- Thumb piece of a self-centring stick on a toy remote; it also covers the mechanism below. 100,000 a year.
- Datum: the stick's pivot, z up.
- Stem: 4 mm round with two flats 3 mm apart, from z = 6.4 to its end at 12.2.
- It swings 25° each way about two crossed axes, against about 1 N at the thumb.
- Under it stands the stick module: 13.2 mm square up to z = 4.7, with potentiometers out to 9.4 mm from the axis, 9.4 mm wide and up to z = 4.1. The circuit board lies at z = -6.3.
- Around it is a fixed ring, hollow as a ball of 13.7 mm radius about the pivot. Its mouth's edge is at z = 5.7, its top at 6.2. It is bonded into the remote's face plate, which is put on after the cap.
- With the stick centred, no gap may show the inside.
- The cap must come off by a firm pull.

A skirt that turns in a ball-shaped ring must itself be a ball about the pivot. At 13.2 mm radius it keeps 0.5 mm from the ring at every angle. With a 1.1 mm wall its inside is at 12.1 mm, and the potentiometers' upper far corners lie 11.3 mm from the pivot, so 0.8 mm remains. With both axes at full swing the hem comes down beside their lower corners, and 0.5 mm remains there.

The stem's socket is 0.04 mm under size and grips the last 3.6 mm of the stem, a push fit that can be pulled off once the ring is away. With the ring in place the cap does not come off, and the brief's pull is missed: the hem is 26.1 mm across and the ring's mouth 24.9 mm, so it catches by 0.6 mm all round. A hem that passed the mouth would lie at z = 4.4 or higher, and leave a gap that shows the inside: a line of sight that grazes the hem meets the ring's ball 3.7 mm further up, and only with a hem at z = 2.1 or lower is that under the mouth's edge. So no cap in one piece meets both needs in this ring, and the lead engineer has to choose. Either the face plate, with the ring in it, is taken off before the pull, and the remote's instructions say so; or the ring is no longer bonded, but snaps in from the front and comes out with the cap. The first changes no piece, and the cap is the same for both. Above an 8 mm neck sits a thumb drum of 18 mm, with its top at z = 20.5. With both axes at full swing its lower edge is still 3 mm over the ring.

It is moulded in ABS. The halves part through the neck, and a core draws out from under the dome. The gate is on the drum's underside, where the halves part. At the hem it would be hidden inside the ring, but it would feed the 3.6 mm drum through the 1.1 mm dome, which freezes first, and the thumb's face would sink.

One compromise: the hem lies at z = 2, so at 25° on one axis its far side rises about 1.6 mm over the ring's mouth, on both about 3.4 mm, and a crescent opens.

The part in build123d (millimetres):

```python
"""Stick cap."""

import math
from build123d import *

GRIP = 0.04  # what a small seat is under its mate
UP = (Align.CENTER, Align.CENTER, Align.MIN)
STEM_D, STEM_FLATS, STEM_TOP, STEM_SHOULDER = 4, 3, 12.2, 6.4  # from its pivot
DOME_R, DOME_HEM, NECK_D, THUMB_D, THUMB_T, THUMB_TOP = 13.2, 2, 8, 18, 3.6, 20.5  # stick cap, from the pivot
THUMB_PAD_D, THUMB_PAD_H = 16, 0.25  # the disc that stands inside the cap's rim


def stick_cap_room():
    """Under the dome and in the socket; z = 0 at the stick's pivot."""
    inner, hem, boss = DOME_R - 1.1, DOME_HEM, 3.3
    with BuildPart() as room:
        with BuildSketch(Plane.XZ):
            with BuildLine():
                edge = Polyline((math.sqrt(inner**2 - hem**2), hem), (0, hem), (0, STEM_SHOULDER + 2.2), (boss - 0.1, STEM_SHOULDER + 2.2), (boss, math.sqrt(inner**2 - boss**2)))
                RadiusArc(edge @ 1, edge @ 0, inner)
            make_face()
        revolve()
        with BuildSketch(Plane.XY.offset(STEM_SHOULDER)):
            Circle((STEM_D - GRIP) / 2)
            Rectangle(STEM_D, STEM_FLATS - GRIP, mode=Mode.INTERSECT)
        extrude(amount=STEM_TOP - STEM_SHOULDER)
        with Locations((0, 0, STEM_TOP)):
            Cone(1.4, 1.3, THUMB_TOP - STEM_TOP - 2.6, align=UP)
    return room.part


hem, neck, under, rim = DOME_HEM, NECK_D / 2, THUMB_TOP - THUMB_T, THUMB_TOP - 0.6
with BuildPart() as cap:
    with BuildSketch(Plane.XZ) as section:
        with BuildLine():
            head = Polyline((math.sqrt(DOME_R**2 - hem**2), hem), (0, hem), (0, THUMB_TOP))
            crown = TangentArc(head @ 1, (THUMB_PAD_D / 2, rim + THUMB_PAD_H), tangent=(1, 0))
            stalk = Polyline(crown @ 1, (THUMB_PAD_D / 2, rim), (THUMB_D / 2, rim), (THUMB_D / 2, under + 0.6), (neck, under), (neck, math.sqrt(DOME_R**2 - neck**2)))
            RadiusArc(stalk @ 1, head @ 0, DOME_R)
        make_face()
        fillet([v for v in section.vertices() if v.Y > DOME_R - 1 and v.X > 1 and abs(v.X - THUMB_PAD_D / 2) > 0.01], 0.8)
    revolve()
    add(stick_cap_room(), mode=Mode.SUBTRACT)

result = cap.part
```
